This cover keeps rain and spray off the electronics at the rear of a drone and carries three antennas. Measure from the craft's centre and the top plate's surface, y aft. A foam gasket, 2.7 mm high when pressed, runs through (137, 137), (202, 202), (202, 300) and (130, 350) and their mirror points. M4 mounts inside the rim have their threads at (202, 277), (-202, 267), (45, 137) and (-35, 137), 10 above the plate, in faces leaning in 4 degrees. A radar 80 wide, 22 deep and 55 high stands at (0, 300). A satellite antenna with an M12 stud goes at (0, 230), and radio antennas with M8 studs at (±181, 250). Batteries lift out ahead of y = 135; folded arms pass behind y = 370. Sunlight and farm chemicals; 120 a year.

At 120 a year a large shell suits vacuum forming, which needs only a simple one-sided tool. ASA stands up to sunlight. The wall is 2.5 mm, and all sides lean in 4 degrees, so the shell leaves the tool and lies flat on the mounts.

The roof has two levels. The shoulder is 57 above the plate and gives the radio antennas a flat seat near the sides. Its inside, at 54.5, would touch the 55 mm radar, so a raised crown goes up to 79 and leaves 21.5 mm over it. The satellite antenna stands on the crown, above its surroundings. The step also stiffens the roof.

The outward edges are rounded to 6 mm so that the sheet doesn't thin sharply. Plainly joined, the crown and the shoulder would meet in a corner sharp inside and out, which a sheet can't follow and where cracks would start. So the foot of the crown has a radius of 5 mm inside, which leaves 2.5 mm outside and keeps the shoulder flat for 10 mm round each radio antenna's axis. The rim follows the gasket all round. Four 4.5 mm screw holes, one of 12.5 and two of 8.5 are drilled after forming.

The part in build123d (millimetres):

```python
"""Tail cover. z is measured from the ground: the top plate's surface lies at z = 753."""

import functools
import math
from typing import NamedTuple
from build123d import *

class Drill(NamedTuple):
    """A hole: where it enters, the way it goes, its size and full depth; thread is the tapped depth, end is "open", "cone" or "flat"."""
    at: tuple
    along: tuple
    d: float
    depth: float
    thread: float = 0
    end: str = "open"
    reamed: bool = False
    lead_in: float = 0
    pitch: float = 0


SIDES = (1, -1)
DOWN = (0, 0, -1)
PITCH = {3: 0.5, 4: 0.7, 5: 0.8, 6: 1.0, 8: 1.25, 10: 1.5, 12: 1.75, 16: 2.0}
CLEAR = {3: 3.4, 4: 4.5, 5: 5.5, 6: 6.6, 8: 8.4, 10: 10.5}
ARM_Z = 717
FRAME_H, PLATE_T = 66, 3
ROOF_Z = ARM_Z + FRAME_H / 2
TOP_Z = ROOF_Z + PLATE_T
GASKET_SQUEEZED = 2.7
RIM_Z, COVER_WALL, COVER_EDGE, SKIRT_DRAFT = TOP_Z + GASKET_SQUEEZED, 2.5, 6, 4
SKIRT = 50 * math.tan(math.radians(SKIRT_DRAFT))
HOOD_SIDE = 209
COVER_BACK = 137
TAIL_SIDE = 202
TAIL_RIM, TAIL_SHOULDER = [(COVER_BACK, COVER_BACK), (TAIL_SIDE, TAIL_SIDE), (TAIL_SIDE, 300), (130, 350)], 810
TAIL_CROWN, TAIL_TOP = [(128, 150), (172, 194), (172, 284), (116, 324)], 832
CROWN_BLEND = 2.5  # radius outside at the crown's foot; inside, the wall adds to it
STUB_AT = (181, 250, TAIL_SHOULDER)
TAIL_MAST_AT = (0, 230, TAIL_TOP)  # together with another satellite antenna at the front of the craft, this one gives the heading
COVER_SEATS = [(HOOD_SIDE, -272, 0), (-HOOD_SIDE, -272, 180), (40, -COVER_BACK, 90), (-40, -COVER_BACK, 90), (TAIL_SIDE, 272, 0), (-TAIL_SIDE, 272, 180), (40, COVER_BACK, 270), (-40, COVER_BACK, 270)]
COVER_SCREW_Z = 10


def skirt_x(z):
    """How far a cover's outer face has leant in, z above the top plate."""
    return -(z - (RIM_Z - TOP_Z)) * math.tan(math.radians(SKIRT_DRAFT))


SKIRT_WAY = Vector(-math.cos(math.radians(SKIRT_DRAFT)), 0, -math.sin(math.radians(SKIRT_DRAFT)))
SKIRT_SCREW = Vector(skirt_x(COVER_SCREW_Z), 5, COVER_SCREW_Z)


def outline(points, plane=Plane.XY):
    """A face from corners (x, y) or (x, y, radius)."""
    face = Face(Wire.make_polygon([p[:2] for p in points]))
    for x, y, radius in (p for p in points if len(p) > 2):
        face = face.fillet_2d(radius, [face.vertices().sort_by_distance((x, y, 0))[0]])
    return plane * face


def block(low, high, corner=0, along=Axis.Z):
    """A box between two corners, its edges along one axis rounded."""
    low, high = [min(pair) for pair in zip(low, high)], [max(pair) for pair in zip(low, high)]
    box = Solid.make_box(*(b - a for a, b in zip(low, high)), Plane(tuple(low)))
    return box.fillet(corner, box.edges().filter_by(along)) if corner else box


def cut(*solids):
    add(list(solids), mode=Mode.SUBTRACT)


def seat(at, along, lift=0):
    """Where a screw stands that enters at a point, going along a way; lift is what it clamps above that point."""
    return Plane(origin=Vector(at) - Vector(along) * lift, z_dir=-Vector(along)).location


def core_d(hole):
    """The size of the drill: for a thread, the tap drill."""
    return round(hole.d - (hole.pitch or PITCH[hole.d]), 2) if hole.thread else hole.d


def drill(holes):
    cutters = []
    for hole in holes:
        r, core = hole.d / 2, core_d(hole) / 2
        side = [(r + hole.lead_in, 0), (r, -hole.lead_in)] if hole.lead_in else [(r, 0)]
        side += [(r, -hole.thread), (core, -hole.thread), (core, -hole.depth)] if 0 < hole.thread < hole.depth else [(r, -hole.depth)]
        point = core * math.tan(math.radians(20)) * (hole.end == "cone")
        cutter = Solid.revolve(outline([(0, 0), *side, (0, -hole.depth - point)], Plane.XZ), 360, Axis.Z)
        cutters.append(seat(hole.at, hole.along) * cutter)
    cut(*cutters)


def moved(hole, place):
    """The same hole, carried to another place."""
    at = (place * Pos(hole.at)).position
    return hole._replace(at=tuple(at), along=tuple((place * Pos(Vector(hole.at) + Vector(hole.along))).position - at))


def faceted(facets, inside, edge, wall=0, mirrors=((1, 1), (-1, 1))):
    """A convex body round a point, bounded by facets and their mirror images, its edges rounded; with wall, the room in it."""
    planes = {}
    for corners in facets:
        for sx, sy in mirrors:
            a, b, c = (Vector(sx * x, sy * y, z) for x, y, z in corners)
            normal = (b - a).cross(c - a).normalized()
            normal *= math.copysign(1, normal.dot(a - Vector(inside)))
            planes[tuple(round(v, 4) + 0 for v in normal)] = Plane(origin=a - normal * wall, z_dir=normal)
    core = block(Vector(inside) - Vector(750, 750, 750), Vector(inside) + Vector(750, 750, 750))
    for plane in planes.values():
        core = core.split(plane, Keep.BOTTOM)
    return core.fillet(edge - wall, core.edges())


def skirt_facets(rim):
    """The drafted walls on a rim's +x half, and a floor well under the rim."""
    corners, facets = [(0, rim[0][1]), *rim, (0, rim[-1][1])], [((0, 0, RIM_Z - 30), (99, 0, RIM_Z - 30), (0, 99, RIM_Z - 30))]
    for a, b in zip(corners, corners[1:]):
        inward = Vector(a[1] - b[1], b[0] - a[0]).normalized() * SKIRT
        facets.append(((*a, RIM_Z), (*b, RIM_Z), (a[0] + inward.X, a[1] + inward.Y, RIM_Z + 50)))
    return facets


def level(z):
    return (0, 0, z), (99, 0, z), (0, 99, z)


COVER_BLOCKS = [Pos(x, y, TOP_Z) * Rot(0, 0, a) for x, y, a in COVER_SEATS]
SKIRT_HOLES = [moved(Drill(tuple(SKIRT_SCREW), tuple(SKIRT_WAY), CLEAR[4], COVER_WALL + 0.5), place) for place in COVER_BLOCKS]
STUBS = [Pos(s * STUB_AT[0], *STUB_AT[1:]) for s in SIDES]
TAIL_HOLES = [*SKIRT_HOLES[4:], Drill(TAIL_MAST_AT, DOWN, 12.5, COVER_WALL + 0.5), *(Drill(tuple(stub.position), DOWN, 8.5, COVER_WALL + 0.5) for stub in STUBS)]


@functools.cache
def tail_body(wall=0):
    shoulders = faceted([level(TAIL_SHOULDER), *skirt_facets(TAIL_RIM)], (0, 250, 780), COVER_EDGE, wall)
    crown = faceted([level(TAIL_TOP), *skirt_facets(TAIL_CROWN)], (0, 250, 780), COVER_EDGE, wall)
    with BuildPart(mode=Mode.PRIVATE) as body:
        add(shoulders)
        add(crown)
        fillet(new_edges(shoulders, crown, combined=body.part), CROWN_BLEND + wall)
    return body.part


with BuildPart() as tail:
    add(tail_body())
    add(tail_body(COVER_WALL), mode=Mode.SUBTRACT)
    split(bisect_by=Plane.XY.offset(RIM_Z))
    drill(TAIL_HOLES)

result = tail.part
```
